- The standing body of a lift axis. Datum: ball screw axis, mid-length; the tool side is the front.
- Inside: a slider 38 mm wide and 120 mm long, with 240 mm of travel and an 8 mm buffer at each end. Its arms pass out sideways 9 mm ahead of the axis.
- Rail: 15 mm wide, seat 23 mm behind the axis, M3 screws at 40 mm pitch.
- Back, 28 mm behind the axis: adapter with M4 screws at ±24, heights −80 and 44; 4 mm dowels at −24, heights −58 and 22.
- Ends: caps with M4 screws at ±24, 2 ahead and 22 behind; 3 mm dowels at ±24, 15 behind.
- Right side: M3 screws for two sensors, on the axis at heights −116 and 124, and for their cover, 18 behind at heights ±50 and ±150.
- Left side: grease points at heights 34 on the axis, and −22 and 21, 10 behind.
- Load between the ends: 2100 N. 100 a year.

A constant channel, open at the front, suits extrusion in 6063-T6. Ends and rail seat are then milled in one set-up, so they are square to each other.

- Length 392 mm: the slider's 120, two buffers and 256 of travel, a little over the 240 asked.
- Inside width 40 mm leaves 1 mm on each side of the slider. The walls stop 8 mm ahead of the axis, 1 mm short of the arms.
- The walls are 8 mm thick, so M4 threads at ±24 run down their middle with 2 mm on each side. The back's screws enter the same walls, where they find 12 mm of thread.
- The back is 6 mm thick. A 1 mm groove, 15.2 mm wide, lines up the rail and leaves 5 mm for its M3 threads.
- Three 7 mm holes in the left wall reach the grease points at mid-stroke. Even there, 2100 N gives only 2100 / 745 = 2.8 MPa, plus about 9 MPa in bending, as it acts off the section's centre.

CAD program (CadQuery, mm):

```python
"""Lift profile."""

import cadquery as cq


def both(size):
    return (-size, size)


def row(count, pitch, middle=0):
    return [middle + (k - (count - 1) / 2) * pitch for k in range(count)]


def grid(us, vs):
    return [(u, v) for u in us for v in vs]


METRIC = {3: 0.5, 4: 0.7, 5: 0.8, 6: 1, 8: 1.25, 10: 1.5}  # thread pitches
SLIP = 0.03  # what a pair of dowels is smaller than the holes that go over them
GUIDE_MINI_WIDTH, GUIDE_MINI_PITCH, GUIDE_MINI_SCREW = 15, 40, 3  # miniature rail 15
GREASE_ACCESS = 7
SEAT_PLAY = 0.2
CROSS_Z = 266
PIN_IN_PROFILE = 6.5
LIFT_Z, LIFT_L, LIFT_W, LIFT_WALL = 284, 392, 56, 8
LIFT_BACK = 28
LIFT_SEAT = 23
LIFT_EDGE = -8
LIFT_WALL_X = (LIFT_W - LIFT_WALL) / 2
LIFT_SCREWS, LIFT_DOWELS = grid(both(LIFT_WALL_X), both(62)), grid([-LIFT_WALL_X], both(40))  # z from the adapter's datum, which lies at CROSS_Z, 18 below this part's middle
LIFT_RAIL_SCREWS = grid([0], row(10, GUIDE_MINI_PITCH))
LIFT_END_SCREWS, LIFT_END_TAP = grid(both(LIFT_WALL_X), (-2, 22)), 12
LIFT_END_DOWELS = grid(both(LIFT_WALL_X), [15])
STRIP_SCREWS = grid([18], row(4, 100))
SLIDER_BLOCKS = (-39, 4)
LIFT_NIPPLE = [(0, 34)]
OIL_HOLE = (17, 13)  # in a miniature block's end cap, from its middle and above its rail's seat
LIFT_OIL_HOLES = [(LIFT_SEAT - OIL_HOLE[1], z + OIL_HOLE[0]) for z in SLIDER_BLOCKS]
MAGNET_Z = SLIDER_BLOCKS[1]
LIFT_SENSORS = grid([0], row(2, 240, MAGNET_Z))


def shifted(pattern, u=0, v=0):
    return [(a + u, b + v) for a, b in pattern]


def drill(plane, origin, pattern, d, deep):
    """Cutters for a pattern of holes that run along the plane's normal."""
    return cq.Workplane(plane, origin=origin).pushPoints(pattern).circle(d / 2).extrude(deep)


def tap(plane, origin, pattern, size, deep):
    """A blind thread, with the core hole three pitches deeper."""
    pitch = METRIC[size]
    core = drill(plane, origin, pattern, size - pitch, deep + 3 * pitch)
    return core.union(drill(plane, origin, pattern, size, deep))


def ream(plane, origin, pattern, d, deep):
    """A blind dowel hole, H7, with room for the reamer's end."""
    return drill(plane, origin, pattern, d - 0.2, deep + 1).union(drill(plane, origin, pattern, d, deep))


back = (0, LIFT_BACK, 0)
bottom = (0, 0, -LIFT_L / 2)
left = (-LIFT_W / 2, 0, 0)
right_inside = (LIFT_W / 2 - LIFT_WALL, 0, 0)

section = (
    cq.Sketch()
    .polygon([
        (-LIFT_W / 2, LIFT_EDGE),
        (-LIFT_W / 2, LIFT_BACK),
        (LIFT_W / 2, LIFT_BACK),
        (LIFT_W / 2, LIFT_EDGE),
        (LIFT_W / 2 - LIFT_WALL, LIFT_EDGE),
        (LIFT_W / 2 - LIFT_WALL, LIFT_SEAT - 1),
        (-LIFT_W / 2 + LIFT_WALL, LIFT_SEAT - 1),
        (-LIFT_W / 2 + LIFT_WALL, LIFT_EDGE),
        (-LIFT_W / 2, LIFT_EDGE),
    ])
)
profile = cq.Workplane("XY", origin=bottom).placeSketch(section).extrude(LIFT_L)

# rail seat
profile = profile.cut(
    cq.Workplane("XY").box(GUIDE_MINI_WIDTH + SEAT_PLAY, LIFT_SEAT, LIFT_L, centered=(True, False, True))
)
profile = profile.cut(drill("XZ", back, LIFT_RAIL_SCREWS, GUIDE_MINI_SCREW, LIFT_BACK - LIFT_SEAT))

# both ends alike
end_taps = tap("XY", bottom, LIFT_END_SCREWS, 4, LIFT_END_TAP)
end_dowels = drill("XY", bottom, LIFT_END_DOWELS, 3, PIN_IN_PROFILE)  # H7
for holes in (end_taps, end_dowels):
    profile = profile.cut(holes).cut(holes.mirror("XY"))

profile = (
    profile
    .cut(tap("XZ", back, shifted(LIFT_SCREWS, v=CROSS_Z - LIFT_Z), 4, 12))
    .cut(ream("XZ", back, shifted(LIFT_DOWELS, v=CROSS_Z - LIFT_Z), 4 + SLIP, 7))
    .cut(drill("YZ", right_inside, STRIP_SCREWS + LIFT_SENSORS, 3, LIFT_WALL))
    .cut(drill("YZ", left, LIFT_NIPPLE + LIFT_OIL_HOLES, GREASE_ACCESS, LIFT_WALL))
)

result = profile
```
